Background: a battery slides into a robot and plugs itself in at the end of its travel. This part holds the fixed half of the connector across the front of the two drawer rails.

Datum: x 0 midway between the rails, z 0 at the height of the rails' screws.

- Each rail ends in a flat tab, x 68 to 82 and z −15 to 15, with an M4 nut at x ±75, z 0.
- The fixed connector sits on the side away from the battery, centred on z 20. Its ears take M4 screws at x ±34.
- The battery's half, 48 x 16 mm, passes right through to reach it. The connector itself floats to find its partner.
- Pushing the battery home loads the connector with up to 100 N.
- 200 a year.

The part bridges 150 mm between two screws with a connector in the middle. A flat strip does it: 170 x 48 mm, laser-cut from 4 mm 6061-T6, with no bends.

The thickness is set by the threads. The connector's M4 screws go straight into the plate, and 4 mm gives them more than five turns without nuts behind.

The battery's half gets a 52 x 20 mm window, 2 mm clear all round. The floating connector does the fine alignment, so the plate needn't.

Strength is checked across the window, where 28 mm of height remains. Each end carries 50 N, and from rail screw to connector screw is 41 mm, so the bending is 2,050 N mm. Over 28 x 4² / 6 = 75 mm³ that is 27 MPa, far below what 6061-T6 stands.

The rail holes are 4.5 mm, for M4 with a little room to settle.

CAD program (build123d, mm):

```python
"""Plug plate. Here the rails' screws are at z 185, not z 0, and the battery comes from +y."""

from build123d import *

CLEAR = {3: 3.4, 4: 4.5, 5: 5.5, 6: 6.6, 8: 9}


def moved_by(points, centre):
    return [(x + centre[0], y + centre[1]) for x, y in points]


RAIL_Y = (-30, 252)
RAIL_LOCK = (75, 185)
BATTERY_PLUG_Z = 205
PACK_SOCKET = (48, 16, 21.5)
PACK_PLUG_SCREWS = [(34, 0), (-34, 0)]
PLUG_PLATE_T, PLUG_PLATE_HALF, PLUG_PLATE_Z = 4, 85, (174, 222)
DOWN = (Align.CENTER, Align.CENTER, Align.MAX)


def bores(plane, points, d, depth):
    with Locations(plane), Locations(*points):
        Cylinder(d / 2, depth, align=DOWN, mode=Mode.SUBTRACT)


def both(points):
    return [*points, *[(-x, y) for x, y in points]]


PLUG_PLATE_SCREWS = moved_by(PACK_PLUG_SCREWS, (0, BATTERY_PLUG_Z))

face = Plane.XZ.offset(-RAIL_Y[0])
with BuildPart() as plate:  # across the rails' front ends
    with BuildSketch(face):
        with Locations((0, sum(PLUG_PLATE_Z) / 2)):
            RectangleRounded(2 * PLUG_PLATE_HALF, PLUG_PLATE_Z[1] - PLUG_PLATE_Z[0], 4)
        with Locations((0, BATTERY_PLUG_Z)):
            RectangleRounded(PACK_SOCKET[0] + 4, PACK_SOCKET[1] + 4, 3, mode=Mode.SUBTRACT)
    extrude(amount=PLUG_PLATE_T)
    bores(face.offset(PLUG_PLATE_T), both([RAIL_LOCK]), CLEAR[4], PLUG_PLATE_T)
    bores(face.offset(PLUG_PLATE_T), PLUG_PLATE_SCREWS, 4, PLUG_PLATE_T)

result = plate.part
```
